Close the top of a laboratory stand's hollow column, so that no screws or edges show. Datum: middle of the column's front edge, at its top face; y runs back.
- Column outline: 104 mm wide in front, 90 mm at the back, 100 mm deep, corners of 8 mm radius. A 26 mm slot runs up the middle of its front.
- A plate 4 mm thick lies on the column, 3 mm inside the outline. Six screw heads, 10 mm across, rise to 10 mm above the datum.
- Three rubber grommets sit in the plate at (−30, 66), (30, 66) and (0, 14). Their bore is 7.5 mm and their tops are at 5.5 mm.
- The cap goes on and comes off by hand, without tools, to reach the screws.
- It carries no load and is wiped with ethanol.
- 3,000 are needed a year.

This is a light cover that must match the column and pull off by hand. ABS, injection moulded, gives the shape with its pegs in one shot. Ethanol wiping is to be tested on it, and it should not meet acetone.

The cap continues the column's outline, 16 mm high, with 1.5° of draft and a 2 mm rounded top edge. Walls of 2.2 mm leave about 0.7 mm round the plate and 3.8 mm over the screw heads.

Three pegs of 8.1 mm push into the 7.5 mm grommets, so the rubber grips them and no screw or snap hook is needed. They enter about 5 mm and have a tapered tip to find the bore. They stop 0.5 mm short of the rim's plane. The pegs are hollow, with walls of 1.4 to 1.7 mm, so they mark the visible top less than solid pegs would. But 1.7 mm at the root is 76% of the 2.2 mm top, where about 60% is the usual limit, so sink marks may still show. Before the mould is made, the hollow should be widened from 5.0 to 5.7 mm at the root and from 5.4 to 6.0 mm at the tip, which leaves a wall of 1.3 mm at the root and 0.6° of draft in the hollow. A tab as wide as the slot stands 0.4 mm proud.

CAD program (CadQuery, mm):

```python
"""Column cap."""

import cadquery as cq

COLUMN_TOP = 514
CAP_TOP = 530
COLUMN_HALF = 52
COLUMN_BACK_HALF = 45
COLUMN_DEPTH = 100
SLOT_HALF = 13
CAP_WALL = 2.2
CAP_PEGS = [(-30, 66), (30, 66), (0, 14)]
PEG_D = 8.1


def mirrored(half):
    """A whole outline from its half at x > 0."""
    return half + [(-x, y) for x, y in reversed(half)]


def column_plan(inset=0):
    corners = mirrored([(COLUMN_HALF - inset, inset), (COLUMN_BACK_HALF - inset, COLUMN_DEPTH - inset)])
    return cq.Sketch().polygon(corners + corners[:1]).vertices().fillet(8 - inset)


def cap_body(inset):
    low = -1 if inset else 0
    return (
        cq.Workplane("XY", origin=(0, 0, low))
        .placeSketch(column_plan(inset))
        .extrude(CAP_TOP - COLUMN_TOP - inset - low, taper=1.5)
        .faces(">Z")
        .edges()
        .fillet(max(2 - inset, 0.8))
    )


height = CAP_TOP - COLUMN_TOP

# tab over the slot
tab = (
    cq.Workplane("XY", origin=(0, 12.6, 0))
    .placeSketch(cq.Sketch().rect(2 * SLOT_HALF, 26).vertices().fillet(0.8))
    .extrude(height + 0.4, taper=1.5)
)

peg = (
    cq.Workplane("XZ")
    .polyline([(2.7, 0.5), (PEG_D / 2 - 0.5, 0.5), (PEG_D / 2, 1.4), (PEG_D / 2 + 0.12, height - 2), (2.5, height - 2)])
    .close()
    .revolve(360, (0, 0, 0), (0, 1, 0))
)

cap = cap_body(0).union(tab).cut(cap_body(CAP_WALL))
for x, y in CAP_PEGS:
    cap = cap.union(peg.translate((x, y, 0)))

result = cap
```
